- Leads a 5.5 mm bundle of motor leads across a robot's wrist joint, which turns ±120°. The bundle coils round this part and then goes in along the pitch axis.
- Distances are outward from the wrist's mid-plane, along that axis.
- Turns with the wrist housing, whose lip lies at 24.5 to 27 mm. The lip's opening is 20.7 mm wide, with flats 8.65 mm to one side of the axis and 9.35 mm to the other.
- Passes a fixed hollow shaft of 21 mm bore, from 28 to 51 mm, with a 3 mm chamfer at its outer mouth.
- Fixed screw heads on a 46 mm circle reach 52.7 mm.
- A fixed cover leaves a radius of 35 mm at 55 mm out, and its roof is at 67.5 mm.
- Moving leads may not bend tighter than 15 mm.
- Fitted from outside, without access behind. 400 a year.

One piece has to be shaft lining, drum and snap fastener. Sintered PA12 gives barbs and tie windows without mould slides, and tumbling smooths what the leads rub on.

The stem is 20.4 mm in the 21 mm bore, so it turns with 0.3 mm a side. Its 14 mm bore takes the bundle, over a mouth rounded to 8 mm. Two unlike flats fit the lip one way round only. Behind it, 0.6 mm barbs catch; slits 18 mm deep free the two tongues that carry them, and each bends 0.45 mm on the way in.

The drum has a radius of 18 mm, above the 15 mm limit. A gap in its wall lets the leads pass inside, and two windows hold the tie that anchors the coil. The 1.6 mm disc under the coil clears the screw heads by 0.7 mm, and the drum ends 2 mm below the roof.

The model, in FreeCAD:

```python
"""Wrist spool. The tool motor's leads lie still in its stem and are tied to its drum, on which they wind and unwind like a clock spring.
z = 0 is the wrist's mid-plane, on the pitch axis, and outward is -z."""

import math
import FreeCAD as App
import Part
from FreeCAD import Vector

def polar(r, angle, about=(0, 0)):
    return (about[0] + r * math.cos(math.radians(angle)), about[1] + r * math.sin(math.radians(angle)))


LIP_IN, LIP_OUT, SPOOL_TIP, SPOOL_NECK, SPOOL_FLOOR, SPOOL_TOP = 24.5, 27, 22.5, 47, 55, 65.5
SPOOL_STEM, SPOOL_BORE, SPOOL_FLATS, SPOOL_BARB, SPOOL_R, SPOOL_RIM, SPOOL_WALL, SPOOL_TIE, SPOOL_GAP = 20.4, 14, (-8.5, 9.2), 0.6, 18, 33.5, 1.6, 45, (65, 155)


def spun(profile):
    """A solid of revolution about z from corners (r, z), or (r, z, radius) where they are rounded. Rounded corners must be square."""
    corners = [Vector(p[0], 0, p[1]) for p in profile]
    ends = []
    for i, p in enumerate(profile):
        radius = p[2] if len(p) == 3 else 0
        a = (corners[i - 1] - corners[i]).normalize() * radius
        b = (corners[(i + 1) % len(corners)] - corners[i]).normalize() * radius
        ends.append((corners[i] + a, corners[i] + (a + b) * (1 - math.sqrt(0.5)), corners[i] + b))
    edges = []
    for i, (start, middle, end) in enumerate(ends):
        edges.append(Part.LineSegment(ends[i - 1][2], start).toShape())
        if len(profile[i]) == 3:
            edges.append(Part.Arc(start, middle, end).toShape())
    return Part.Face(Part.Wire(edges)).revolve(Vector(0, 0, 0), Vector(0, 0, 1), 360)


bore, stem, under = SPOOL_BORE / 2, SPOOL_STEM / 2, SPOOL_WALL - SPOOL_FLOOR
part = spun([(bore, -SPOOL_TIP, 1), (stem, -SPOOL_TIP), (stem, -SPOOL_NECK - 2), (stem + 4, under), (SPOOL_RIM, under), (SPOOL_RIM, -SPOOL_FLOOR, 1), (bore, -SPOOL_FLOOR, SPOOL_FLOOR - SPOOL_NECK)])

# the drum, an arc-shaped wall with round ends
first, last = SPOOL_GAP[1], SPOOL_GAP[0]
arcs = [
    [polar(SPOOL_R, a) for a in (first, 270, last)],
    [polar(SPOOL_R, last), polar(1, last + 90, polar(SPOOL_R - 1, last)), polar(SPOOL_R - 2, last)],
    [polar(SPOOL_R - 2, a) for a in (last, 270, first)],
    [polar(SPOOL_R - 2, first), polar(1, first - 90, polar(SPOOL_R - 1, first)), polar(SPOOL_R, first)],
]
wire = Part.Wire([Part.Arc(*[Vector(x, y, -SPOOL_TOP) for x, y in arc]).toShape() for arc in arcs])
drum = Part.Face(wire).extrude(Vector(0, 0, SPOOL_TOP - SPOOL_FLOOR))
part = part.fuse(drum).removeSplitter()

for rise in (0, 6):  # windows for the tie
    window = Part.makeBox(4, 3.5, 1.6, Vector(SPOOL_R - 3, -3.5 / 2, -SPOOL_FLOOR - rise - 1.6))
    part = part.cut(window.rotated(Vector(0, 0, 0), Vector(0, 0, 1), SPOOL_TIE))

for side, y in zip((-1, 1), SPOOL_FLATS):  # two unlike flats, each with a barb
    notch = [(0, -LIP_OUT), (3, -LIP_OUT), (3, -SPOOL_TIP), (0, -SPOOL_TIP), (SPOOL_BARB, 0.6 - LIP_IN), (SPOOL_BARB, 0.15 - LIP_IN), (0, 0.15 - LIP_IN)]
    points = [Vector(-stem, y + side * out, z) for out, z in notch]
    part = part.cut(Part.Face(Part.makePolygon(points + points[:1])).extrude(Vector(SPOOL_STEM, 0, 0)))

for x in (-4.5, 4.5):  # slits let the barbs spring
    part = part.cut(Part.makeBox(1, SPOOL_STEM, 18, Vector(x - 0.5, -stem, -SPOOL_TIP - 18)))

result = part.removeSplitter()
Part.show(result)
```
